Three correcting lenses must sit on the axis of a telescope, inside the hole of its main mirror. Distances run forward from the rear face of the bulkhead that carries everything. The bulkhead is 25 mm thick with a 68 mm bore, and has three M4 threads in its rear face on radius 39.5. The mirror's hole, 74 mm wide, lies between 47 and 70 mm and must not be touched. A light tube of 68 mm bore is to be held by the barrel from 53 mm forward. The lenses are 56 mm across, clear over 51, with 6 mm edges and 12 mm spacers between them; the first one's front edge belongs at 49 mm. A 56 mm sleeve follows the last lens and must be held too. Twelve a year, launched at 10 g.

A turned 6061 barrel enters the bulkhead from behind. Its outside is 67.94 mm, so the 68 bore centres it within 0.03, and a 5 mm flange of 90 mm diameter takes the three screws.

The lenses go in from the flange through a 56.2 bore, 54 mm deep, and the first stops against a shoulder at 49 mm. In front the bore narrows to 52.2, which supports the lens edge and leaves its 51 mm clear. Lenses and spacers fill 42 mm; the last 12 take the sleeve. All of them are loose in the bore by 0.2, and no thread or ring keeps them in, so each is bonded to it with three dabs of low-outgassing silicone. The gaps between the dabs let the air between the lenses out on the way up.

The barrel runs on to 65 mm, so the light tube slips over its last 12 mm and is bonded there. With its own wall that tube still needs room in the 74 mm hole, so I keep the barrel's outside straight, without a collar. The outside is turned from the front and the lens seat from the flange, then the holes are drilled in a jig. Black anodising cuts reflections.

The part in CadQuery (millimetres):

```python
"""Corrector barrel."""

import math
import cadquery as cq

CLEAR = {2: 2.4, 2.5: 2.9, 3: 3.4, 4: 4.5, 5: 5.5, 6: 6.6}  # clearance holes
BARREL_D, BARREL_L, BARREL_FLANGE, BARREL_BOLT_R, BARREL_BOLTS = 68, 70, 5, 39.5, (0, 120, 240)
LENS_D = 56
LENS_DEPTH = 54


def sin(a):
    return math.sin(math.radians(a))


def cos(a):
    return math.cos(math.radians(a))


def clock(r, a):
    """x and y of the point at radius r and clock angle a, which counts from +y towards -x."""
    return -r * sin(a), r * cos(a)


def make_corrector_barrel():
    """Passes through the bulkhead and ends inside the main mirror's hole; the lenses go in from its flange"""
    r, bore, back = BARREL_D / 2 - 0.03, LENS_D / 2 + 0.1, -BARREL_FLANGE
    return (
        cq.Workplane("XZ")
        .polyline([
            (bore, back + 0.5),
            (bore + 0.5, back),
            (45 - 0.5, back),
            (45, back + 0.5),
            (45, 0),
            (r, 0),
            (r, BARREL_L + back - 0.5),
            (r - 0.5, BARREL_L + back),
            (bore - 2, BARREL_L + back),
            (bore - 2, LENS_DEPTH + back),
            (bore, LENS_DEPTH + back),
        ])
        .close()
        .revolve(360, (0, 0), (0, 1))
        .copyWorkplane(cq.Workplane("XY"))
        .pushPoints([clock(BARREL_BOLT_R, a) for a in BARREL_BOLTS])
        .hole(CLEAR[4])
    )


result = make_corrector_barrel()
```
